Two of these per tool, 24,000 a year, fix a cast aluminium jaw in the sheet-steel handle of a hand clamp. The joint must never move.

The stack, from outside to outside, is 2 mm of steel, a 9.7 mm aluminium tang in a 10 mm gap, and 2 mm of steel: 14 mm over all. The tang's hole is 6 mm. The holes in the steel are 6.2 mm, each with a 90 degree countersink 8.2 mm across on the outside.

The worse of the two carries 4.2 kN across its axis, shared by both walls. The palm closes over this spot, so nothing may stand out that can be felt as a lump. The handle is already painted when the rivet goes in, and the tool is used in damp shops.

Since the joint is never undone, a solid rivet is the cheapest fixing, and it fills its hole as it is pressed. C10C is soft enough to swell tight in the tang and to form the second head without cracking. It is cold headed and zinc plated against damp.

The shank is 5.9 mm, to slip into the 6 mm hole. In double shear 4.2 kN gives 4,200 / (2 × 27.3) = 77 MPa, well within soft steel.

Each end is a 90 degree cone, 8.2 mm across, that sits in the handle's countersink. It stands only 0.3 mm proud, with its edge rounded, so the palm does not catch on it. The drawing shows the rivet as set, with both ends alike; it arrives with one head and a straight tail.

CAD program (FreeCAD, mm):

```python
"""Jaw rivet."""

import FreeCAD as App
import Part
from FreeCAD import Vector

WIDTH = 14
JAW_RIVET = 6
PLAY = 0.1
FLUSH_HEAD = 8.2
FLUSH = [(0, 0.3), (FLUSH_HEAD / 2, 0.3), (FLUSH_HEAD / 2, 0), ((JAW_RIVET - PLAY) / 2, (JAW_RIVET - PLAY - FLUSH_HEAD) / 2)]  # each end of a jaw rivet

profile = [*FLUSH, *((r, -WIDTH - z) for r, z in reversed(FLUSH))]

points = [Vector(r, 0, z) for r, z in profile]
face = Part.Face(Part.makePolygon(points + points[:1]))
rivet = face.revolve(Vector(0, 0, 0), Vector(0, 0, 1), 360)

# outer rims of the two heads
rims = [
    e
    for e in rivet.Edges
    if isinstance(e.Curve, Part.Circle) and abs(e.Curve.Center.z + WIDTH / 2) > WIDTH / 2 + 0.1
]
result = rivet.makeFillet(0.2, rims)
Part.show(result)
```
